- Purpose: lies over a 280 V power board on a vehicle's deck, keeps fingers and tools out, and lets warm air rise.
- Datum: the vehicle's centre; x to the rear, y to the far side.
- It rests on four pillars with M3 threads at x 328 and 413, y −124 and 111.
- Walls round the board stand at x 296 and 424, y −131 and 118. They end 10 below the cover and must be overlapped on all sides.
- The board's leads pass through that gap, mostly at x 296.
- A soft edge strip, 220 long, is pushed over the cover's edge at x 294 to guard the leads.
- No load but a hand's touch.
- ISO class 5 air; wiped with dilute alcohol.
- 300 a year.

A flat sheet on pillars is enough against fingers, since the walls below close the sides up to the gap of 10, and a 12 mm test finger sticks there. It does not keep out all tools: a 4 mm screwdriver can slant through the gap down to the board. The plain strip therefore bears a 25 mm electricity warning sign (ISO 7010 W012), and the 280 V must be off and discharged before anyone works beside the cover with tools. I cut it from 1.5 mm 5052-H32, without bends, and paint it. Paint all over would part it from earth, and a chafed lead could then make it live. So I mask a ring of 8 mm diameter round each screw hole underneath, and it stays bare where the cover sits on the metal pillars. The earthed deck is anodised, and that layer insulates too, so I ask the deck's designer to mask, for anodising, the four M3 threads that take the pillars. From the cover to the deck's earth screw there may be 0.1 ohm at most.

The outline is 135 × 266 mm. It overlaps the walls by 2 mm where most leads enter and by 5 to 9 mm along the other sides. The two corners away from the leads are cut off by 12 mm.

The holes are 2.5 mm, too small for a finger or most tools. At 4.5 mm pitch in staggered columns they leave 2 mm of metal between them and open 0.907 × (2.5/4.5)² = 28% of the field. The field has 24 columns, and a plain strip remains along the lead side. Holes within 5 mm of a screw are left out, so that each head bears on whole metal.

The model below is the sheet alone: the edge strip and the warning sign go on after painting.

The part in CadQuery (millimetres):

```python
"""Perforated cover."""

import math
import cadquery as cq


def grid(xs, ys):
    return [(x, y) for x in xs for y in ys]


CLEAR = {2.5: 2.9, 3: 3.4, 4: 4.5, 5: 5.5, 6: 6.6}
MESH_X = (294, 429)
MESH_Y = (-140, 126)
MESH_T = 1.5
MESH_PITCH = 4.5
MESH_HOLE = 2.5
MESH_COLUMNS = 24
MESH_SCREWS = grid((328, 413), (-124, 111))  # round each, 8 across is masked from paint underneath (z = 0), to earth the cover

(x0, x1), (y0, y1), corner, margin = MESH_X, MESH_Y, 12, 9
across = MESH_PITCH * math.sin(math.radians(60))
field = [(x1 - margin - i * across, y0 + margin + (j + i % 2 / 2) * MESH_PITCH)
         for i in range(MESH_COLUMNS) for j in range(int((y1 - y0 - 2 * margin) / MESH_PITCH) + 1)]
field = [p for p in field if min(math.dist(p, screw) for screw in MESH_SCREWS) > 5]
rim = [(x0, y0), (x1 - corner, y0), (x1, y0 + corner), (x1, y1 - corner), (x1 - corner, y1), (x0, y1)]

result = (
    cq.Workplane("XY")
    .polyline(rim).close()
    .pushPoints(field).circle(MESH_HOLE / 2)
    .pushPoints(MESH_SCREWS).circle(CLEAR[3] / 2)
    .extrude(MESH_T, clean=False)
)
```
